On a dispensing head, a small stepper motor stands on a 12 mm plate beside the syringe. It needs a cover for itself and its plugs. Datum: the syringe's axis and the plate's top; x toward the motor, y to the back.

- The plate ends at x 116.5 and spans y ±29; its front corner at that end is rounded to a 2 mm radius. M3 threads, 8.5 mm below its top: front edge at x 72 and 102; end edge at y 20.
- Motor: 42 mm square, centred at x 86.2, shifting 1.5 mm either way; plug top at z 47.
- A sensor plug hangs at x 62 to 67, y 22 to 29, z 14 to 34.
- A separate plate at y 29 closes the back.
- Leads of 4.5 mm, bend radius 16 mm, arrive from above through an M16 fitting at x 89, y −12, which reaches 8 mm inside.
- It must come off upward with that fitting in it.
- 300 a year.

Three bends make this box from one blank: a front with two sides and a top, open at the back and below. It is 1.5 mm 5052-H32, laser cut, bent and anodised, and lifts straight off.

It is 58 mm wide. The inner side wall at x 61.5 just clears the sensor plug, and the outer one lies against the plate's end. That end wall and the front run down past the plate, to z −14, so three M3 screws hold them by its edges. The wall next to the syringe has the plate below it, so it stops 0.3 mm above.

The leads set the height. With the top at z 92, the fitting ends at 84, which leaves 37 mm above the motor's plug for two bends of 16 mm. A 16.3 mm hole takes the fitting. The sides stop 0.3 mm short of the back plate, so the two never fight.

CAD program (OpenSCAD, mm):

```openscad
// R cover.

$fn = 96;
eps = 0.01;

CLEARANCE_3 = 3.4;
SHEET = 1.5;
BOX_LAP = 1;  // how far a box's end leg reaches past its bend, which leaves 0.5 in the corner
PLATE_HALF = 29;
R_COVER_X = [60, 118];
R_COVER_Z = [-14, 92];
R_COVER_SCREW_X = [72, 102];
R_COVER_SCREW_Z = -8.5;
GLAND_AT = [89, -12, R_COVER_Z[1]];
GLAND_D = 16.3;
R_COVER_SIDE_SCREW = [R_COVER_X[1] - SHEET, 20, R_COVER_SCREW_Z];

// Which way a hole's open end looks, as a rotation of z.
UP = [0, 0, 0];
LEFT = [0, -90, 0];
FRONT = [90, 0, 0];

function arc(r, centre, from, to, steps = $fn / 4) =
    [for (i = [0:steps]) let (a = from + (to - from) * i / steps)
        centre + r * [cos(a), sin(a)]];

module drilled(at, way, d, depth) {
    translate(at) rotate(way)
        translate([0, 0, -depth - eps]) cylinder(d = d, h = depth + 2 * eps);
}

// A box between the given [from, to] on each axis.
module block(x, y, z) {
    translate([x[0], y[0], z[0]]) cube([x[1] - x[0], y[1] - y[0], z[1] - z[0]]);
}

// A leg bent up from a sheet's edge at a radius of t. The bend runs along z from the origin, on the outer face,
// with x outward and y toward the leg's end;
// high: the leg's outside height; wider: how far the leg reaches past each end of the bend.
module flange(length, high, t, wider = [0, 0]) {
    linear_extrude(length)
        polygon(concat(
            [[-eps, 0]],
            arc(2 * t, [0, 2 * t], -90, 0),
            [[2 * t, 2 * t + eps], [t, 2 * t + eps]],
            arc(t, [0, 2 * t], 0, -90),
            [[-eps, t]]
        ));
    translate([t, 2 * t, -wider[0]])
        cube([t, high - 2 * t, length + wider[0] + wider[1]]);
}

module r_cover() {
    left = R_COVER_X[0];
    right = R_COVER_X[1];
    low = R_COVER_Z[0];
    top = R_COVER_Z[1];
    face = -PLATE_HALF - SHEET;
    x = [left + 2 * SHEET, right - 2 * SHEET];
    root = top - 2 * SHEET;
    deep = 2 * PLATE_HALF + SHEET - 0.3;
    left_start = 0.3;

    difference() {
        union() {
            block(x, [face, -PLATE_HALF], [low, root]);
            block([left, x[0] + eps], [face, -PLATE_HALF], [low, -1.2]);
            // left
            translate([x[0], face, left_start]) mirror([1, 0, 0])
                flange(root - left_start, deep, SHEET, [0, 2 * SHEET]);
            // right
            translate([x[1], face, low])
                flange(root - low, deep, SHEET, [0, 2 * SHEET]);
            // top
            translate([x[1], face, root]) rotate([0, -90, 0])
                flange(x[1] - x[0], deep, SHEET, [BOX_LAP, BOX_LAP]);
        }
        for (screw_x = R_COVER_SCREW_X)
            drilled([screw_x, face, R_COVER_SCREW_Z], FRONT, CLEARANCE_3, SHEET);
        drilled(R_COVER_SIDE_SCREW, LEFT, CLEARANCE_3, SHEET);
        drilled(GLAND_AT, UP, GLAND_D, SHEET);
    }
}

r_cover();
```
